- Carries a roller stop and an indicator post out from a slide in a saw's mitre slot.
- Datum: clamp screw's axis at full reach, on the underside; x toward the nose.
- Slide: channel 29 wide, 6 deep, from x = -15 to 21.5; M6 screw with a 12 mm washer; floor tongue 18 long, 4 wide, 4 high, centred on the screw. Travel 124.5, to be read in millimetres at x = 21.5.
- Roller: 6 x 17 x 6 bearing at x = 163.5, inner ring 9 across, from 4 above the underside to 2 below. It must turn freely and lead the nose. Its 5.97 mm shoulder screw takes an M5 nut and washer above.
- Post: at x = 147, foot 12 across with flats 8.94 apart, let in 1.5 from above and aimed along x; M4 countersunk screw from below.
- Load: 100 N on the roller, toward the slide.
- 3,000 yearly.

A flat bar of 6061-T6, 28.92 x 6 mm, fills the channel with 0.08 mm of side play. It is milled in two set-ups and black anodised.

The slot is 6.5 wide for the M6 screw and 142.5 long: the 18 mm tongue plus 124.5 of travel. A scale of 125 mm starts at x = 21.5.

At the nose, a 20 mm recess gives the roller 1.5 mm all round. It is 4.3 deep, with an 8 mm boss 0.3 high that touches only the inner ring. The bar ends at 170, so the roller leads by 2 mm, and the sides taper at 27° to keep behind it. The recess leaves a 1.7 mm floor. With 100 N at the roller's lower edge, 7.2 mm from mid-floor, it sees about 86 MPa at the washer's edge, under a third of yield.

A 9 mm keyway, 1.5 deep, holds the post's flats. The countersink is sunk 1 mm, which keeps the screw's head above the underside.

The part in FreeCAD (millimetres):

```python
"""Arm, drawn upside down: z = 0 on the underside, the top at z = -6, and the nose toward -x, so the brief's x is -x here."""

from math import radians, tan

import FreeCAD as App
import Part
from FreeCAD import Vector

EDGE = 0.4
FRONT = 21.5
CHANNEL_W = 29
TONGUE_L = 18
ARM_W, ARM_T = CHANNEL_W - 0.08, 6
TAIL = 15
NOSE, TAPER_X, TAPER_ANGLE, NOSE_R = -170, -153, 27, 3
NOSE_W = ARM_W - 2 * (TAPER_X - NOSE) * tan(radians(TAPER_ANGLE))
SLOT_W, TRAVEL = 6.5, 124.5  # the full travel is for ripping, with the indicator taken off
ROLLER_X, RECESS_D, RECESS_DEPTH = -163.5, 20, 4.3
BOSS_D, BOSS_H = 8, 0.3  # bears on the roller's inner ring only
POST_X, POST_HOLE, SINK_D, SINK_DEPTH = -147, 4.5, 9, 1  # for ISO 10642 M4
KEY_W, KEY_L, KEY_DEPTH = 9, 18, 1.5  # a keyway across the top aims the post and keeps it from turning
SCALE_L, TICK_DEPTH, TICK_LENGTHS = 125, 0.15, {1: 2.5, 5: 4, 10: 5.5}  # millimetre scale
ROLLER_BORE = 6


def arm_outline():
    points = [
        Vector(TAIL, -ARM_W / 2, 0),
        Vector(TAIL, ARM_W / 2, 0),
        Vector(TAPER_X, ARM_W / 2, 0),
        Vector(NOSE, NOSE_W / 2, 0),
        Vector(NOSE, -NOSE_W / 2, 0),
        Vector(TAPER_X, -ARM_W / 2, 0),
    ]
    body = Part.Face(Part.makePolygon(points + points[:1])).extrude(Vector(0, 0, -ARM_T))
    # the upright edges at the nose and the tail
    corners = [
        e for e in body.Edges
        if abs(e.CenterOfMass.z + ARM_T / 2) < 1e-6 and abs(e.CenterOfMass.x - TAPER_X) > 1e-6
    ]
    return body.makeFillet(NOSE_R, corners)


def slot(length, width, height):
    """Round-ended slot along x, centred on the origin."""
    r = width / 2
    c = length / 2 - r
    wire = Part.Wire([
        Part.LineSegment(Vector(-c, -r, 0), Vector(c, -r, 0)).toShape(),
        Part.Arc(Vector(c, -r, 0), Vector(c + r, 0, 0), Vector(c, r, 0)).toShape(),
        Part.LineSegment(Vector(c, r, 0), Vector(-c, r, 0)).toShape(),
        Part.Arc(Vector(-c, r, 0), Vector(-c - r, 0, 0), Vector(-c, -r, 0)).toShape(),
    ])
    return Part.Face(wire).extrude(Vector(0, 0, height))


def arm_slot():
    """The slide's tongue meets its ends after TRAVEL."""
    return slot(TRAVEL + TONGUE_L, SLOT_W, ARM_T).translated(Vector(-TRAVEL / 2, 0, -ARM_T))


def arm_keyway():
    keyway = slot(KEY_L, KEY_W, KEY_DEPTH).rotated(Vector(0, 0, 0), Vector(0, 0, 1), 90)
    return keyway.translated(Vector(POST_X, 0, -ARM_T))


arm = arm_outline().cut(arm_slot())
# every edge of the top and the underside
rims = [e for e in arm.Edges if abs(e.CenterOfMass.z + ARM_T / 2) > 1]
arm = arm.makeChamfer(EDGE, rims)

recess = Part.makeCylinder(RECESS_D / 2, RECESS_DEPTH, Vector(ROLLER_X, 0, -RECESS_DEPTH))
boss = Part.makeCylinder(BOSS_D / 2, BOSS_H, Vector(ROLLER_X, 0, -RECESS_DEPTH))
bore = Part.makeCylinder(ROLLER_BORE / 2, ARM_T, Vector(ROLLER_X, 0, -ARM_T))
arm = arm.cut(recess).fuse(boss).cut(bore)

sink = Part.makeCylinder(SINK_D / 2, SINK_DEPTH, Vector(POST_X, 0, -SINK_DEPTH))
countersink = Part.makeCone(
    SINK_D / 2, POST_HOLE / 2, (SINK_D - POST_HOLE) / 2,
    Vector(POST_X, 0, -SINK_DEPTH), Vector(0, 0, -1),
)
post_hole = Part.makeCylinder(POST_HOLE / 2, ARM_T, Vector(POST_X, 0, -ARM_T))
arm = arm.cut(sink).cut(countersink).cut(post_hole)

arm = arm.cut(arm_keyway())

ticks = []
for mm in range(SCALE_L + 1):  # read at the slide's front edge
    length = max(l for step, l in TICK_LENGTHS.items() if mm % step == 0)
    x, y = -FRONT - mm, ARM_W / 2
    diamond = Part.makePolygon([
        Vector(x + TICK_DEPTH, y, -ARM_T),
        Vector(x, y, -ARM_T + TICK_DEPTH),
        Vector(x - TICK_DEPTH, y, -ARM_T),
        Vector(x, y, -ARM_T - TICK_DEPTH),
        Vector(x + TICK_DEPTH, y, -ARM_T),
    ])
    ticks.append(Part.Face(diamond).extrude(Vector(0, -length, 0)))
arm = arm.cut(ticks)

result = arm.removeSplitter()
Part.show(result)
```
